An overhead camera reads the heading of a manta-shaped swimming robot from its tail. The tail does not move or steer.

- It is fixed to the flat underside of an acrylic frame whose stern bar is 40 mm wide and 7 mm deep, fore and aft. A foam float starts right at the bar's forward edge. In the middle of the bar, 3.5 mm from its stern edge, an acrylic dowel fills a 2.05 mm hole, flush with the underside.
- Other parts of the body reach 4 mm behind the frame; the tail should show at least 50 mm beyond them. The transport case leaves room for 95 mm behind the frame.
- On the bench the robot stands on screw heads 2 mm below the frame's underside. The tail must not touch first.
- Slim, and light enough not to pull the stern down: under 1 g.
- It should survive a careless 0.5 N at the tip.
- Fresh water; two a year.

Cast acrylic matches the frame, so solvent cement joins the two, and a laser cuts the outline with no tooling. The sheet is a pale translucent grey, since clear acrylic hardly shows in water and the camera has to see the tail.

The sheet is 1.5 mm thick, which leaves 0.5 mm above the bench. The tail reaches 70 mm behind the frame, so 66 mm shows. It tapers evenly from 6 mm to 1.5 mm, and the corners of the tip are rounded by 0.6 mm. With its root it weighs about 0.5 g.

A push of 0.5 N at the tip gives 35 N mm at the frame's edge. The section there is 6 x 1.5² / 6 = 2.25 mm³, so the stress is 16 MPa, far below what acrylic breaks at. The taper keeps every section further out below that.

The root keeps its full 6 mm for the 7 mm under the stern bar, the whole depth on offer, and ends flush against the float: 42 mm² of face, of which the dowel's hole takes 3 mm² and leaves 39 mm² to cement.

The model, in CadQuery:

```python
"""Tail. Its root lies under the frame's stern bar, flush with the window, the frame's opening forward of that bar."""

import cadquery as cq

FRAME_L = 80
WINDOW_L = 66
TAIL_L, TAIL_W, TAIL_TIP, TAIL_T = 70, 6, 1.5, 1.5

lap = (FRAME_L - WINDOW_L) / 2
tail = (
    cq.Workplane("XY")
    .polyline([(TAIL_W / 2, 0), (TAIL_W / 2, lap), (-TAIL_W / 2, lap), (-TAIL_W / 2, 0),
               (-TAIL_TIP / 2, -TAIL_L), (TAIL_TIP / 2, -TAIL_L)])
    .close()
    .extrude(TAIL_T)
    .edges("|Z").edges("<Y").fillet(TAIL_TIP * 0.4)
)

result = tail
```
